The top armour of a combat robot, over its electrics and drive. One a year. A 2.4 GHz aerial underneath must work through it.

Datum: on its outer face, in the middle of the robot's front; (back along the slope, sideways), left negative, mm.
- Disc: 238 mm radius, in a 76 mm slot between two plates; its axis is 237 mm under the face, at 85 back.
- Tyres: 152 to 207 out, through the deck's plane as far back as 139.
- Plate edges: M4 at 205, 330, 455, ±42.
- Rails: M5 at (184.5,±173.7), (279,±177.9), (373.5,±182), (468,±186.2), (562.5,±190.3); their outer edge runs from (147,±188) to (586,±208).
- Front fixings: M5 at (20.7,±93), (25,±54).
- Tail cover starts at 587.
- A battery box, 279 to 453 back and 46 to 152 left, must be reached through a separate cover, which uses the fixings around it.
- Another robot, 54 kg, may end up lying on it.

Polycarbonate lets the radio through and gives under a blow where metal would dent. Between the plate's row of screws and the rail's lies about 140 mm. With 540 N on a strip 100 mm wide, a 5 mm sheet sees 18.9 N·m / 417 mm³ = 45 MPa, below its yield of about 60.

The disc's slot is open to the front and ends 190 back, where the sheet is some 17 mm from the teeth. Either side of it a tongue runs forward, 146 mm out at most, 6 mm short of the tyres. The full width starts behind them, at 147.

The opening for the battery cover runs from 264 to 482 and in to 30 mm from the middle. Three rail nuts and two plate threads then lie inside it and hold the cover, which rests on the plate's whole edge.

Beside the opening, the sheet between the plates ends 8 mm short of the left one. Hung from the right one alone, it would reach 68 mm past it. With 540 N at that edge, a strip 100 mm wide would see 36.7 N·m / 417 mm³ = 88 MPa, well above yield; the sheet in front and behind helps, but by how much is open. Without a rest there, it can't be trusted to bear the other robot.

So the left plate's designer is asked for a ledge under this edge: an angle 15 x 15 x 3 of aluminium 6061-T6, from 280 to 475 back, with its top level with the plate's edge. Further forward it would meet the bulkhead in the slot. Four M4 x 10 screws hold it on the plate's slot side, at 290, 350, 410 and 465, clear of the threads in the plate's edge. The sheet lies 7 mm deep on the ledge and spans 68 mm at most: 540 N in the middle of a strip 100 mm wide gives 9.2 N·m / 417 mm³ = 22 MPa. With all 540 N at its very lip, 12 mm from its upright leg, 100 mm of the ledge sees 6.5 N·m / 150 mm³ = 43 MPa, and yields at about 240.

The sheet grows in heat, so holes are 6.2 mm for M5 and 5.2 for M4. It is drilled and cut on the router, with 4 mm corners against cracks.

The part in FreeCAD (millimetres):

```python
"""Hatch deck. x runs back and y sideways from the datum, left negative; z = 0 is the inner face, z = 5 the outer one."""

import math
import FreeCAD as App
import Part
from FreeCAD import Vector


def sin(a):
    return math.sin(math.radians(a))


def cos(a):
    return math.cos(math.radians(a))


def tan(a):
    return math.tan(math.radians(a))


def both(spots):
    """These spots, and their twins across the middle."""
    return [(u, up * w) for up in (1, -1) for u, w in spots]


LOOSE = {4: 5.2, 5: 6.2, 6: 7.5}  # clearance holes in polycarbonate, which grows when warm, and in welded pieces
TOP, APEX = 252, 705  # the deck's outer face stands this high over the disc's axis, and meets the other deck's this far back
SLOPE = math.degrees(math.atan2(TOP, APEX))
RIDGE, LEAN, TAPER = 305, 26.5, 7.5  # a flank's half width at the front, its lean and its run-in
PANEL = 5
SHEET = 3
SHEET_R = 4  # inside radius of the rails and brackets
TAIL_U = 553
SUPPORT_Y = 38
SUPPORT_T = 8
WALL_Y = 140
WALL_T = 6
TOWER_IN, TOWER_OUT = SUPPORT_Y + SUPPORT_T, WALL_Y + WALL_T
TOWER_MID = (TOWER_IN + WALL_Y) / 2
BRACKET_TOP = 9
CLEAT = 16
CLEAT_S = 25
EDGE_SCREWS = (205, 330, 455)
DECK_SLOT = 190  # the disc's slot, along the deck
HATCH_S = (264, 482)
HATCH_Y = 30  # the left plate's ledge reaches in to 23, so that the sheet lies 7 mm deep on it
WELL_U = 137
FLANGE_HOLE = 12
FLANGE_SCREWS = [170 + 89 * k for k in range(5)]


def roof(u, depth=PANEL):
    """The height at u of the plane that lies this deep under the deck's outer face."""
    return TOP - u * tan(SLOPE) - depth / cos(SLOPE)


DECK = App.Placement(Vector(0, 0, TOP), App.Rotation(Vector(0, 1, 0), SLOPE))
DECK_NORMAL = DECK.Rotation.multVec(Vector(0, 0, 1))
FACET_NORMAL = Vector(tan(TAPER), -1, tan(LEAN)).normalize()  # of the rail's outer face


def flank(u, w):
    """The point at u, w on the rail's face."""
    return Vector(u, -RIDGE + u * tan(TAPER) + w * tan(LEAN), w)


def seen(placement, points):
    """Points as they lie in a placement's own x and y."""
    return [(p.x, p.y) for p in (placement.inverse().multVec(q) for q in points)]


def crease(corner, first, second, t, r):
    """A sheet bent round a corner of the body; first, second: its faces' outward normals.

    Gives the bend's start and end, the direction of the leg after it and the direction along the bend.
    """
    angle = math.degrees(first.getAngle(second))
    x = (second - first * second.dot(first)).normalize()
    leg = x * cos(angle) - first * sin(angle)
    setback = (r + t) * tan(angle / 2)
    return corner - x * setback, corner + leg * setback, leg, x.cross(first)


AHEAD = Vector(-1, 0, 0)
RAIL_START, RAIL_END, RAIL_LEG, RAIL_ALONG = crease(flank(0, roof(0)), FACET_NORMAL, DECK_NORMAL, SHEET, SHEET_R)
_, BRACKET_END, BRACKET_LEG, _ = crease(Vector(0, -TOWER_MID, roof(0)), AHEAD, DECK_NORMAL, SHEET, SHEET_R)


def along_rail(u):
    """Where u lies along the rail's bend."""
    return (u - RAIL_START.x) / RAIL_ALONG.x


FLANGE_HOLES = [RAIL_END + RAIL_LEG * FLANGE_HOLE + RAIL_ALONG * along_rail(u) for u in FLANGE_SCREWS]
BRACKET_TOP_HOLE = BRACKET_END + BRACKET_LEG * BRACKET_TOP
DECK_M5 = seen(DECK, FLANGE_HOLES + [BRACKET_TOP_HOLE])
DECK_CLEAT = (CLEAT_S, -TOWER_IN - CLEAT / 2)
DECK_M4 = [(s, -SUPPORT_Y - SUPPORT_T / 2) for s in EDGE_SCREWS]


def outline(points):
    points = [Vector(x, y, 0) for x, y in points]
    return Part.Face(Part.makePolygon(points + points[:1]))


def holes(spots, d):
    """Cutters for through holes, square to the panel."""
    return [Part.makeCylinder(d / 2, PANEL + 2, Vector(x, y, -1)) for x, y in spots]


DECK_SIDE = seen(DECK, [flank(u, roof(u)) for u in (WELL_U, TAIL_U - 3)])


def hatch_outline():
    """From the deck's left edge round to it again."""
    (s0, y0), (s1, y1) = DECK_SIDE
    front, back = [(s, y0 + (y1 - y0) * (s - s0) / (s1 - s0)) for s in HATCH_S]
    return [front, (front[0], -HATCH_Y), (back[0], -HATCH_Y), back]


hatch = True

front = [(DECK_SLOT, -SUPPORT_Y), (2, -SUPPORT_Y), (2, -TOWER_OUT), (DECK_SIDE[0][0], -TOWER_OUT), DECK_SIDE[0]]
left = front + (hatch_outline() if hatch else []) + DECK_SIDE[1:]
right = [(s, -y) for s, y in (front + DECK_SIDE[1:])[::-1]]

panel = outline(left + right).extrude(Vector(0, 0, PANEL))
corners = [e for e in panel.Edges if e.BoundBox.ZLength > PANEL / 2]
panel = panel.makeFillet(4, corners)
panel = panel.cut(holes(both(DECK_M5 + [DECK_CLEAT]), LOOSE[5]) + holes(both(DECK_M4), LOOSE[4]))

result = panel
Part.show(result)
```
